- Stops the end of round parts, 9 to 30 mm across, as they're loaded on a printing fixture. A screen passes over it at every print.
- Datum: the top of the fixture bar, on its centre line.
- It stands on the bar against a post, 20 mm wide and 72 mm high, with M5 threads 26 and 44 mm up.
- The smallest part lies between 104 and 113 mm up. The largest, with its rollers spread a little, starts at 102 mm and reaches past 130, so its stop should be able to go higher.
- The stopping point needs fine adjustment along the part, by an M5 screw.
- A hand pushes with 50 N, away from the post.
- One per machine, 100 a year.

The smallest part crests at 113 mm, so the plate ends at 111 mm and the screen clears it. The M5 stop screw sits at 107 mm, where it meets both the smallest and the largest part. That leaves only 1.5 mm of metal over its thread, which is acceptable because the screw is pushed endways.

Of four holes at 18 mm pitch, from 8 mm up, the middle two fit the post's threads. The top one meets no thread at either height and can be left out. For thick parts the plate goes one step higher on its two lowest holes. Its top is at 129 mm there, so the part must crest above that, or the screen strikes the plate. The hand's 50 N then acts 81 mm above the upper screw. In aluminium 6061-T6, 6 mm thick and 40 mm wide, less the hole, the stress is about 20 MPa and the tip gives 0.2 mm.

It is a flat outline, so it is laser-cut, and only the stop screw's thread is tapped. The upper corners are cut off by 10 mm, away from the screen and hands.

The model, in build123d:

```python
"""Stop plate. z = 0 is the bar's top; y counts from the machine's column, so the face on the post lies at y = -308."""

from build123d import *

RIGHT = (1, 0, 0)
BACK = (0, 1, 0)
FRONT = (0, -1, 0)
ON_END = (Align.CENTER, Align.CENTER, Align.MIN)
CUT = Mode.SUBTRACT


def row(count, pitch, centre=0):
    return [centre + (i - (count - 1) / 2) * pitch for i in range(count)]


def grid(xs, ys, zs):
    """Every point of the given coordinates; each is a number or several."""
    xs, ys, zs = ([v] if isinstance(v, (int, float)) else v for v in (xs, ys, zs))
    return [(x, y, z) for x in xs for y in ys for z in zs]


def shifted(points, way, distance):
    return [tuple(p + w * distance for p, w in zip(point, way)) for point in points]


PITCH = {3: 0.5, 4: 0.7, 5: 0.8, 6: 1, 8: 1.25, 10: 1.5}
CLEARANCE = {3: 3.4, 4: 4.5, 5: 5.5, 6: 6.6, 8: 9}
DRILL_POINT = 0.3  # height of a 118 degree point over its diameter
PEN_Y = (-296, -148)
STOP_H = 111  # ends under the smallest part's crest, so that the screen passes over it
STOP_POST_Y, STOP_PLATE_W, STOP_PLATE_T, STOP_PIN_Z = (-308, PEN_Y[0]), 40, 6, 107
STOP_HOLES = grid(0, STOP_POST_Y[0], row(4, 18, 35))


def facing(point, out, across=None):
    """The place at a point, with its z axis pointing out."""
    across = across or (BACK if abs(out[0]) > 0.9 else RIGHT)
    return Plane(origin=point, x_dir=across, z_dir=out).location


def front(y):
    """Sketch plane x, z; it extrudes toward the front."""
    return Plane.XZ.offset(-y)


def outline(corners, mode=Mode.ADD):
    """A polygon of a sketch, taken anticlockwise."""
    area = sum(a[0] * b[1] - b[0] * a[1] for a, b in zip(corners, [*corners[1:], corners[0]]))
    Polygon(*(corners if area > 0 else corners[::-1]), align=None, mode=mode)


def symmetric(half):
    """The corners of a polygon, from those of its right half."""
    return [*half, *[(-u, v) for u, v in reversed(half) if u]]


def rods(points, way, d, length, mode=Mode.ADD):
    with Locations(*[facing(point, way) for point in points]):
        Cylinder(d / 2, length, align=ON_END, mode=mode)


def cones(points, way, d, d_end, length):
    with Locations(*[facing(point, way) for point in points]):
        Cone(d / 2, d_end / 2, length, align=ON_END, mode=CUT)


def drill(points, way, d, depth, blind=False):
    rods(points, way, d, depth, CUT)
    if blind:
        cones(shifted(points, way, depth), way, d, 0, d * DRILL_POINT)


def tap(points, way, d, depth, blind=False):
    drill(points, way, d, depth)
    if blind:
        drill(points, way, round(d - PITCH[d], 1), depth + 3 * PITCH[d], blind=True)


half = STOP_PLATE_W / 2
with BuildPart() as plate:
    with BuildSketch(front(STOP_POST_Y[0])) as blank:
        outline(symmetric([(half, 0), (half, STOP_H - 10), (half - 10, STOP_H)]))
        fillet(blank.vertices(), 2)
    extrude(amount=STOP_PLATE_T)
    drill(STOP_HOLES, FRONT, CLEARANCE[5], STOP_PLATE_T)
    tap([(0, STOP_POST_Y[0], STOP_PIN_Z)], FRONT, 5, STOP_PLATE_T)

result = plate.part
```
